This ring ties an electric press cylinder to its press frame. It is clamped between the cylinder's tube and a screwed-in head. Measure z forward from the tube's end face.

- Tube: end face at z = 0, 114 mm outside diameter. A 4 mm pin stands 6 mm out of it, on a 105 mm circle at 180°.
- Screwed-in part: a 95 mm threaded neck passes through the ring. Its head, 104.94 mm in diameter, runs from z = 10 to z = 22, is centred by the ring and clamps it with 31 kN. Its last 4 mm stand out of the ring and centre the cylinder in a 105 mm bore in the frame.
- Frame: face at z = 18; six M8 screws on a 130 mm circle at 30°, 90° and so on, with 13 mm heads on the tube's side.
- Load: 25 kN pulls the tube away from the frame.
- Room: 170 mm high.
- Indoors, with coolant splash.
- 200 a year.

The load enters at the head's rim and leaves at the screws, so the ring works in shear and bending between them. The thinnest part is the 10 mm ledge under the head: 25,000 / (π × 105 × 10) = 8 MPa in shear. Bending asks more. The head bears on the middle of the ledge, at about 100 mm diameter, so the lever to the screws is 15 mm, which bends the ring with 25,000 × 15 / (2π) = 59,700 N mm. Outside the seat, less a screw hole, the section is 13.5 mm wide and 18 mm thick: 59,700 / (13.5 × 18² / 6) = 82 MPa. Plain C45 yields above 270 MPa and is ample.

It is turned. Mounting face, rim and the 105 mm head seat are cut in one set-up, so the seat runs true to the face that meets the frame. The seat leaves 0.03 mm round the head. The 96 mm bore clears the threaded neck by 0.5 mm a side.

The outside is 150 mm in diameter. That leaves 5.5 mm of steel beyond each 9 mm screw hole and supports the whole 13 mm head. The pin hole is 7 mm deep, so the pin cannot bottom, and 3 mm of ledge remains above it.

All holes are drilled in one set-up, which fixes the mounting pattern to the pin. The ring is oiled, not painted, and needs wiping down in a wet station.

The part in CadQuery (millimetres):

```python
"""Front flange."""

import math
import cadquery as cq

CLEARANCE = {3: 3.4, 4: 4.5, 5: 5.5, 6: 6.6, 8: 9}  # ISO 273 medium
EDGE, LEAD_IN = 0.5, 1
PIN_D = 4
PIN_DEPTH = 7
FLANGE_PIN_CIRCLE = 105
DOWEL_ANGLES = [180]
FLANGE_D = 150
FLANGE_T = 18
PILOT_D = 105
MOUNT_HOLE, MOUNT_CIRCLE, MOUNT_ANGLES = CLEARANCE[8], 130, range(30, 360, 60)
FLANGE_BORE, HEAD_Z = 96, 10


def on_circle(diameter, angles):
    return [(diameter / 2 * math.cos(math.radians(a)), diameter / 2 * math.sin(math.radians(a))) for a in angles]


flange = (
    cq.Workplane("XY")
    .circle(FLANGE_D / 2)
    .extrude(FLANGE_T)
    .edges("%CIRCLE")
    .chamfer(LEAD_IN)
    .faces(">Z")
    .workplane()
    .cboreHole(FLANGE_BORE, PILOT_D, FLANGE_T - HEAD_Z)
)
flange = flange.edges(cq.selectors.RadiusNthSelector(0)).chamfer(EDGE)
flange = flange.faces(">Z").edges(cq.selectors.RadiusNthSelector(0)).chamfer(EDGE)

flange = (
    flange.faces(">Z")
    .workplane()
    .pushPoints(on_circle(MOUNT_CIRCLE, MOUNT_ANGLES))
    .hole(MOUNT_HOLE)
)

dowels = (
    cq.Workplane("XY")
    .pushPoints(on_circle(FLANGE_PIN_CIRCLE, DOWEL_ANGLES))
    .circle(PIN_D / 2)
    .extrude(PIN_DEPTH)
)

result = flange.cut(dowels)
```
